- Cover for the computer on top of an indoor research drone.
- Datum: centre of the mounting plate's top face; tail at +Y.
- The plate is 140 mm wide in X, with 3.2 mm holes at (±58, ±31). Screws come up from below.
- Computer: 85 × 56 mm, centred, its tallest socket 20.6 mm above the plate. It gives off 10 W and has no fan; air enters through windows in the plate.
- Its Wi-Fi aerial is on the board.
- A self-adhesive 24 mm motion-capture marker goes on top, near the nose edge.
- It comes off whenever the computer is serviced.
- Loads: its own weight and handling.
- Yearly need: ten.

The aerial rules out metal, and ten a year rule out a mould. I print the hood in PA12 with its open side up, so the roof comes out smooth for the marker.

It is a shell about 1.2 mm thick, 132 × 100 mm at the rim, 108 × 84 mm at the roof and 27 mm high. The inside of the roof is at 25.8 mm, which leaves 5 mm of air over the tallest socket. Sloping walls and cut corners stiffen the thin skin.

Warm air leaves through ten upright slots in the tail face, 15 × 3.5 mm each, about 500 mm² in all. They start 6 mm above the plate, so the rim stays whole.

Four bosses, 8 mm across and 8 mm high, are webbed to the side walls. They take heat-set M3 inserts, because the hood comes off often. The bosses are trimmed to the outer skin, so nothing shows outside.

The part in CadQuery (millimetres):

```python
"""Hood."""

import cadquery as cq

M3_INSERT = 4
INSERT_HOLE_L = 7
HOOD_BASE, HOOD_TOP, HOOD_H, HOOD_WALL, HOOD_CORNER = (132, 100), (108, 84), 27, 1.2, (10, 5)
HOOD_SCREWS, HOOD_BOSS = (116, 62), (8, 8)
VENTS, VENT_PITCH, VENT = 10, 8, (15, 3.5)


def grid(dx, dy, x=0, y=0):
    return [(x + i * dx / 2, y + j * dy / 2) for i in (-1, 1) for j in (-1, 1)]


def about_x(corners):
    """Half an outline, completed by its mirror image."""
    return corners + [(x, -y) for x, y in corners[::-1] if y]


def about_xy(corners):
    """A quarter of an outline, completed about both axes."""
    return about_x(corners + [(-x, y) for x, y in corners[::-1] if x])


def hood_section(size, corner, inset):
    x, y = size[0] / 2 - inset, size[1] / 2 - inset
    return about_xy([(x, y - corner), (x - corner, y)])


def hood_loft(base_inset, top_inset, height):
    return (
        cq.Workplane("XY")
        .polyline(hood_section(HOOD_BASE, HOOD_CORNER[0], base_inset))
        .close()
        .workplane(offset=height)
        .polyline(hood_section(HOOD_TOP, HOOD_CORNER[1], top_inset))
        .close()
        .loft(ruled=True)
    )


skin = hood_loft(0, 0, HOOD_H)
inner = hood_loft(HOOD_WALL + 0.2, HOOD_WALL - 0.3, HOOD_H - HOOD_WALL)

# screw bosses, webbed to the walls
bosses = (
    cq.Workplane("XY")
    .pushPoints(grid(*HOOD_SCREWS))
    .circle(HOOD_BOSS[0] / 2)
    .extrude(HOOD_BOSS[1])
    .pushPoints(grid(HOOD_SCREWS[0] + HOOD_BOSS[0], HOOD_SCREWS[1]))
    .rect(HOOD_BOSS[0], HOOD_BOSS[0])
    .extrude(HOOD_BOSS[1])
)
insert_holes = (
    cq.Workplane("XY")
    .pushPoints(grid(*HOOD_SCREWS))
    .circle(M3_INSERT / 2)
    .extrude(INSERT_HOLE_L - 1)
)

# vents in the tail face
vents = (
    cq.Workplane("XZ", origin=(0, HOOD_BASE[1] / 2, 0))
    .center(0, HOOD_H / 2)
    .rarray(VENT_PITCH, 1, VENTS, 1)
    .slot2D(*VENT, angle=90)
    .extrude(12)
)

result = skin.cut(inner).union(bosses.intersect(skin)).cut(insert_holes).cut(vents)
```
